- A swinging arm that keeps a label web taut and works the supply reel's brake.
- Datum: its pivot; y toward the roller, x across.
- Pivot: a 15 mm spigot with a shoulder 5.8 mm above the deck. A washer and screw head, 5 mm high together, clamp the arm.
- The reel's disc turns 20.2 mm above the deck, over the pivot.
- A 12 mm roller post, 178 mm high, stands at y = 114 mm on an M6 screw from below. The web pulls it sideways with up to 26 N, 67 mm above the arm.
- Two springs pull toward -y, 9 mm above the deck: 20 N at x = -25 mm, and 18 to 37 N at x = 55 mm. Each hooks into an eye with an M3 thread.
- Swing: 50 degrees, between 6 mm pins 80 mm from the pivot.
- 60 a year.

Height decides this part. Between shoulder and disc there are 14.4 mm, of which washer and screw take 5 mm. A flat arm of 6.35 mm leaves 3 mm of running clearance.

It must still resist twisting, because the web pulls high on the post: 26 N x 67 mm = 1.7 N m. At 22 mm wide, the aluminium arm twists by about 0.25 degrees, so the roller stays nearly upright.

A crossbar beside the pivot carries both springs. Their M3 threads go into its edge at mid-thickness, exactly 9 mm above the deck, so the springs pull in the arm's own plane. The arm's straight edges meet the stop pins directly.

A hub of 32 mm surrounds the reamed 15 mm bore, and the post's screw is sunk flush underneath. The outline is laser-cut, the holes are finished in a jig, and the arm is anodised.

The part in OpenSCAD (millimetres):

```openscad
// Dancer arm. One end of the crossbar draws the brake band on, the other takes the dancer's spring.

$fn = 96;

PLATE = 6.35;
REEL_BORE = 15;
DANCER_L = 114;
DANCER_W = 22;
DANCER_HUB = 32;
CROSSBAR = [-32, 62, 10, 26];
SPRING_EYE_X = [-25, 55];
PITCH = [[3, 0.5], [4, 0.7], [5, 0.8], [6, 1], [8, 1.25], [10, 1.5], [12, 1.75]];
CORE = [[3, 2.5], [4, 3.3], [5, 4.2], [6, 5], [8, 6.8], [10, 8.5], [12, 10.2]];
CLEAR = [[3, 3.4], [4, 4.5], [5, 5.5], [6, 6.6], [8, 9], [10, 11]];
SINK = 2.24;
CORNER_R = 4;
eps = 0.01;

// Hole cutters start at z = 0 and run into the material along +z.
module bore(d, depth) {
    translate([0, 0, -eps])
        cylinder(d = d, h = depth + eps);
}

// Blind hole that ends in the drill's point.
module drill(d, depth) {
    rotate_extrude()
        polygon([[0, -eps], [d / 2, -eps], [d / 2, depth], [0, depth + 0.3 * d]]);
}

// Blind tapped hole, drilled two and a half pitches deeper.
module tap(size, depth) {
    bore(size, depth);
    drill(lookup(size, CORE), depth + 2.5 * lookup(size, PITCH));
}

// Countersunk clearance hole for ISO 10642.
module sink(size, depth) {
    clear = lookup(size, CLEAR);
    bore(clear, depth);
    translate([0, 0, -eps])
        cylinder(r1 = SINK * size / 2 + eps, r2 = clear / 2 - eps,
                 h = (SINK * size - clear) / 2 + 2 * eps);
}

// Rounds inner corners first, then outer ones.
module round_corners(r) {
    offset(r = r) offset(delta = -r)
        offset(r = -r) offset(delta = r)
            children();
}

module outline() {
    x0 = CROSSBAR[0];
    x1 = CROSSBAR[1];
    y0 = CROSSBAR[2];
    y1 = CROSSBAR[3];
    half = DANCER_W / 2;
    tip = DANCER_L + DANCER_W / 2;

    round_corners(CORNER_R)
        polygon([[x0, y0], [x1, y0], [x1, y1], [half, y1],
                 [half, tip], [-half, tip], [-half, y1], [x0, y1]]);
    circle(d = DANCER_HUB);
}

difference() {
    linear_extrude(PLATE)
        outline();

    bore(REEL_BORE, PLATE + eps);

    for (x = SPRING_EYE_X)
        translate([x, CROSSBAR[2], PLATE / 2])
            rotate([-90, 0, 0])
                tap(3, 6);

    translate([0, DANCER_L, 0])
        sink(6, PLATE + eps);
}
```
